A 25.78 Gb/s module leaks radiation through the gap between its body and the metal cage round it. Design the part that bridges this gap on all four sides.

It sits on a seat 12.9 mm wide and 7.85 mm high with 0.6 mm corners, 3.25 mm long. Take the middle of the seat's front edge as datum. A sleeve covers the seat up to that edge, with 0.12 mm of room at the sides and 0.15 mm above and below. Ahead of the edge the part is free for 4.5 mm outside the body's nose, which lies level with the seat on top, apart from two keyways, 0.2 mm further in at the sides and 0.45 mm at the belly. Stops fill the two lower corners for the first 1.2 mm, from 5.75 mm off the middle outward. The cage's walls there stand 0.35 mm outside the seat's faces at the nearest, and contact should still be made at 0.7 mm.

The middle 5.8 mm of the belly must stay clear for the cage's latch tab. The part has to go on from outside, over a body larger than the seat. It slides in and out of cages through its life. 500,000 a year.

Only thin spring strip fits under the sleeve and still follows the cage, so this is 0.05 mm hard 301 stainless, formed in a progressive die and wrapped into a band. The band is 3.2 mm long and open by 5.8 mm at the belly. That gap clears the latch tab and lets the band spread over the body.

Fingers reach forward from the band: seven on top, four on each side, and two on either side of the belly gap. They rise at 15° to about 0.8 mm, beyond the farthest wall, then fall at 30° so that they also slide out without catching. With the nearest wall they have to bend about 0.47 mm, some 700 MPa over their 3.1 mm length, which hard 301 bears if they bend freely and at full width.

To let them bend freely, the falling tips are only 0.35 mm long, with corners of 0.15 mm radius. Bent that far, tips of 0.85 mm would dip about 0.27 mm below the seat's faces, but the nose is level with the seat on top and only 0.2 mm lower at the sides. On top they would strike it once the wall is nearer than about 0.55 mm, and the propped fingers would then be overstrained. The short tips clear the nose by about 0.07 mm.

On top and sides the slots between fingers are mostly 0.37 mm wide and about 3.6 mm long, under the 5.8 mm half wavelength at 25.78 GHz. Round the corners the openings are up to 2.9 mm wide, also under it. The opening at the belly is as wide as that half wavelength, and the collar can't narrow it, so a radiation test in the cage must show what gets past the latch tab. The end fingers are 0.84 mm wide on top and 1.2 mm at the sides over their whole length. So they end short of the band's round corners, and bear the same 700 MPa or so as the others. End fingers of 1.4 mm would need reliefs at the corners, which cut the roots of those on top to 0.84 mm. That would raise the stress there to as much as 1,050 MPa, and full-hard 301 yields at about 965 MPa.

The part in CadQuery (millimetres):

```python
"""Shield collar. Origin: the middle of the band's front edge."""

from math import cos, radians, sin
import cadquery as cq

CORNER_R = 0.4
TOP_Z = 8.2
COLLAR_T, COLLAR_R = 0.05, 0.6
COLLAR_L, COLLAR_W, COLLAR_Z, COLLAR_GAP = 3.2, 12.9, 0.35, 5.8  # the gap leaves room for the cage's latch tab
BELLY_FINGERS = [(3.5, 1.2), (5.0, 1.2)]  # middle and width
FINGER_W, TOP_END_W, SIDE_END_W, FINGER_PITCH, FINGER_R = 1.55, 0.84, 1.2, 1.92, 0.15
FINGER_ROOT, FINGER_L, FINGER_RISE, FINGER_TIP, FINGER_FALL = 0.25, 3.1, 15, 0.35, 30  # the short tip clears the nose when bent
TOP_FINGERS = 7
SIDE_FINGERS = 4
SIDES = (-1, 1)


def step(point, length, angle):
    return point[0] + length * cos(radians(angle)), point[1] + length * sin(radians(angle))


def finger_row(count, end_w):
    """Middle and width of each finger on one face; those at the ends are narrower, to end short of the band's corners."""
    row = [((i - (count - 1) / 2) * FINGER_PITCH, FINGER_W) for i in range(count)]
    end = row[-1][0] - (FINGER_W - end_w) / 2
    return [(-end, end_w), *row[1:-1], (end, end_w)]


def finger(width):
    root = FINGER_ROOT, COLLAR_T / 2
    crest = step(root, FINGER_L, FINGER_RISE)
    tip = step(crest, FINGER_TIP, -FINGER_FALL)

    # Centres of the two bends, and the sheet's radii inside and outside them
    inner, outer = CORNER_R, CORNER_R + COLLAR_T
    middle = (inner + outer) / 2
    root_half, crest_half = FINGER_RISE / 2, (FINGER_RISE + FINGER_FALL) / 2
    low = step(root, middle / cos(radians(root_half)), 90 + root_half)
    high = step(crest, middle / cos(radians(crest_half)), FINGER_RISE - crest_half - 90)
    rise, top, fall = 90 + FINGER_RISE, 90 + FINGER_RISE - crest_half, 90 - FINGER_FALL

    return (
        cq.Workplane("XZ")
        # underside
        .moveTo(0, 0)
        .lineTo(*step(low, outer, -90))
        .threePointArc(step(low, outer, root_half - 90), step(low, outer, FINGER_RISE - 90))
        .lineTo(*step(high, inner, rise))
        .threePointArc(step(high, inner, top), step(high, inner, fall))
        .lineTo(*step(tip, -COLLAR_T / 2, fall))
        # upper side
        .lineTo(*step(tip, COLLAR_T / 2, fall))
        .lineTo(*step(high, outer, fall))
        .threePointArc(step(high, outer, top), step(high, outer, rise))
        .lineTo(*step(low, inner, FINGER_RISE - 90))
        .threePointArc(step(low, inner, root_half - 90), step(low, inner, -90))
        .lineTo(0, COLLAR_T)
        .close()
        .extrude(width / 2, both=True)
        .faces(">X").edges("#Y").fillet(FINGER_R)
    )


def rounded_block(width, height, r):
    return cq.Workplane("YZ").rect(width, height).extrude(-COLLAR_L).edges("|X").fillet(r)


half_w, half_h = COLLAR_W / 2, (TOP_Z - COLLAR_Z) / 2
rows = [(0, half_h, finger_row(TOP_FINGERS, TOP_END_W)), (180, half_h, [(s * y, width) for s in SIDES for y, width in BELLY_FINGERS]),
        *[(90 * s, half_w, finger_row(SIDE_FINGERS, SIDE_END_W)) for s in SIDES]]

collar = (
    rounded_block(2 * (half_w + COLLAR_T), 2 * (half_h + COLLAR_T), COLLAR_R + COLLAR_T)
    .cut(rounded_block(2 * half_w, 2 * half_h, COLLAR_R))
    .cut(cq.Workplane("YZ").center(0, -half_h).rect(COLLAR_GAP, 1).extrude(-COLLAR_L))
)
for turn, z, row in rows:
    for y, width in row:
        collar = collar.union(finger(width).translate((0, y, z)).rotate((0, 0, 0), (1, 0, 0), turn))

result = collar
```
